- Closes a spray nozzle and leads water from a hose to a vibrating mesh, touching nothing else on the way.
- Datum: hose axis, upright; top face of the nozzle body z = 0; x toward the robot's side, mm.
- Hose: bore 5, outside 8, with a 3 mm wick cord inside.
- Body pocket at its mouth: 14.7 x 15.8, middle at x 0.6, corners R0.7.
- Silicone seat round the mesh: bore 10.4, outside 15.2, tilted 34°, rising toward +x. It must be squeezed by 0.4; the middle of its upper face is then at (0, 0, -12.2).
- Felt stick, 8 across, between cord and mesh. Its top is at z -1.5, and it must press lightly on the mesh.
- Two 2.2 mm screws at x 1.1, y ±14.5.
- Two thin leads rise at (6.4, 6.4).
- 60,000 a year.

If the water's whole way lies inside this one piece, only the seat has to seal. So a tube runs down from a 1.5 mm plate, and its slanted foot presses on the silicone. The tube is oval seen from above; the 34° cut then gives a true ring, 10.6 mm inside and 13.6 outside, which loads the seat evenly. The plate meets the body just as the seat has given 0.4 mm.

On top stands a nipple 5.5 mm long, about 5.9 mm across, which stretches the hose by a sixth. Its 4 mm bore leaves room beside the cord.

Inside the tube, ribs grip the felt stick, and four shoulders push its top down by 0.3 mm so that it touches the mesh.

A spigot 0.8 mm deep centres the lid in the pocket with about 0.1 mm a side. Ears take the screws, and one corner is cut away for the leads. All of it draws upright from a two-plate mould in ABS.

The part in CadQuery (millimetres):

```python
"""Nozzle lid. Its tube is the water's whole way from the nipple to the mesh, so that only the seat seals.
Drawn where it sits in the robot: the brief's origin is at x 48.94, y 0, z 30 here."""

import math
import cadquery as cq

DRAFT = 1
CLEAR_22 = 2.4
NOZZLE_X, NOZZLE_TIP_Z, NOZZLE_W, NOZZLE_SLOPE = (41, 58), 8.1, 19, 34
NOZZLE_TOP_Z, NOZZLE_LID_T, NOZZLE_EAR = 30, 1.5, (50, 14.5)
NOZZLE_LID_Z = NOZZLE_TOP_Z + NOZZLE_LID_T
NOZZLE_WALL = 1.4
NOZZLE_FLOOR = 1.6
NOZZLE_ALONG = 12
NOZZLE_CORNER_R = NOZZLE_WALL / 2  # inside the body; the lid's spigot and the atomiser's seat are rounded to suit
NOZZLE_WELL = (5.3, 6.8)  # the lid's tube, whose foot presses the atomiser's seat: inner and outer radius
ATOMISER_T = 0.6
SEAT_D = 15.2
SEAT_LIP = 0.9
SEAT_SQUEEZE = 0.4
SEAT_H = 2 * SEAT_LIP + ATOMISER_T
WELL_DEEP = NOZZLE_FLOOR + SEAT_H - SEAT_SQUEEZE
LEAD_WAY = (55.3, 6.4, 1.7)  # the corner in which the atomiser's leads rise, and the width of their groove
WICK_D = 8
WICK_PRESS = 0.3
WICK_TOP_Z = NOZZLE_TOP_Z - 1.5
BARB_L = 5.5
BARB_BORE = 4
HOSE_BORE = 5
SLOPE = math.radians(NOZZLE_SLOPE)
NOZZLE_FACE = cq.Plane(
    origin=(NOZZLE_X[0] + NOZZLE_ALONG * math.cos(SLOPE), 0, NOZZLE_TIP_Z + NOZZLE_ALONG * math.sin(SLOPE)),
    xDir=(math.cos(SLOPE), 0, math.sin(SLOPE)),
    normal=(math.sin(SLOPE), 0, -math.cos(SLOPE)),
)
WELL_FOOT = cq.Workplane(NOZZLE_FACE).workplane(offset=-WELL_DEEP).plane
NOZZLE_BARB_X = WELL_FOOT.origin.x


def turned(profile, at=(0, 0)):
    """A profile of (radius, z), revolved about the upright through at."""
    return cq.Workplane("XZ", origin=(*at, 0)).polyline(profile).close().revolve(360, (0, 0, 0), (0, 1, 0))


def post(at, root, tip, d, draft=DRAFT):
    """A drafted boss or core, d across at its tip."""
    return turned([(0, root), (d / 2 + abs(tip - root) * math.tan(math.radians(draft)), root), (d / 2, tip), (0, tip)], at)


def rib(x0, x1, y0, y1, root, tip, draft=DRAFT):
    """A drafted block, of the given size at its tip."""
    grow = 2 * abs(tip - root) * math.tan(math.radians(draft))
    return (
        cq.Workplane("XY", origin=((x0 + x1) / 2, (y0 + y1) / 2, root))
        .rect(x1 - x0 + grow, y1 - y0 + grow)
        .workplane(offset=tip - root)
        .rect(x1 - x0, y1 - y0)
        .loft(ruled=True)
    )


def barb(at, z):
    """A tapered nipple, which stretches the hose by a sixth."""
    r = HOSE_BORE / 2
    return turned([(0, z), (r + 0.7, z), (r + 0.65, z + 0.5), (r + 0.46, z + 0.5), (r + 0.41, z + BARB_L - 0.5), (r + 0.1, z + BARB_L), (0, z + BARB_L)], at)


def nozzle_plate(z, thick):
    """The outline of body and lid, with the ears that two screws clamp to the chassis."""
    ears = [(NOZZLE_EAR[0], s * NOZZLE_EAR[1]) for s in (1, -1)]
    return (
        cq.Workplane("XY", origin=(sum(NOZZLE_X) / 2, 0, z))
        .rect(NOZZLE_X[1] - NOZZLE_X[0] + 0.2, NOZZLE_W + 0.2)
        .extrude(thick)
        .union(
            cq.Workplane("XY", origin=(NOZZLE_EAR[0], 0, z))
            .slot2D(2 * NOZZLE_EAR[1] + 6, 6, 90)
            .extrude(thick)
        )
        .cut(cq.Workplane("XY", origin=(0, 0, z)).pushPoints(ears).circle(CLEAR_22 / 2).extrude(thick))
    )


def nozzle_well(r, draft):
    """An upright oval, which is a circle of radius r where the slope cuts it."""
    foot = WELL_FOOT.origin.z
    low, high = [(z - foot) * math.tan(math.radians(draft)) for z in (NOZZLE_TIP_Z, NOZZLE_TOP_Z)]
    return (
        cq.Workplane("XY", origin=(NOZZLE_BARB_X, 0, NOZZLE_TIP_Z))
        .ellipse(r * math.cos(SLOPE) + low, r + low)
        .workplane(offset=NOZZLE_TOP_Z - NOZZLE_TIP_Z)
        .ellipse(r * math.cos(SLOPE) + high, r + high)
        .loft(ruled=True)
    )


x, y, wide = LEAD_WAY
lid = nozzle_well(NOZZLE_WELL[1], DRAFT).cut(cq.Workplane(WELL_FOOT).rect(60, 60).extrude(30))
lid = lid.union(nozzle_plate(NOZZLE_TOP_Z, NOZZLE_LID_T))

half = SEAT_D / 2 + 0.15  # a spigot locates it in the body
spigot = (
    rib(NOZZLE_X[0] + NOZZLE_WALL - 0.1, NOZZLE_X[1] - NOZZLE_WALL + 0.1, -half, half, NOZZLE_TOP_Z, NOZZLE_TOP_Z - 0.8, 3)
    .edges(">>Z[1]")
    .fillet(NOZZLE_CORNER_R)
)
lid = lid.union(spigot).union(barb((NOZZLE_BARB_X, 0), NOZZLE_LID_Z))
lid = lid.cut(nozzle_well(NOZZLE_WELL[0], -DRAFT))
lid = lid.cut(post((NOZZLE_BARB_X, 0), NOZZLE_TOP_Z, NOZZLE_LID_Z + BARB_L, BARB_BORE, 0.6))

for angle in (0, 90, 180, 270):  # four ribs grip the wick, and their shoulders press it on the mesh
    reach = NOZZLE_WELL[0] * (1 if angle in (90, 270) else math.cos(SLOPE)) + 0.3
    for part in (
        rib(BARB_BORE / 2 + 0.4, reach, -0.5, 0.5, NOZZLE_TOP_Z, WICK_TOP_Z - WICK_PRESS, 2),
        rib(WICK_D / 2 - 0.15, reach, -0.4, 0.4, NOZZLE_TOP_Z, WICK_TOP_Z - 5),
    ):
        lid = lid.union(part.rotate((0, 0, 0), (0, 0, 1), angle).translate((NOZZLE_BARB_X, 0, 0)))

lid = lid.cut(rib(x - wide, NOZZLE_X[1] + 1, y - wide + 0.4, NOZZLE_W, NOZZLE_TOP_Z - 1, NOZZLE_LID_Z))  # for the leads

result = lid
```
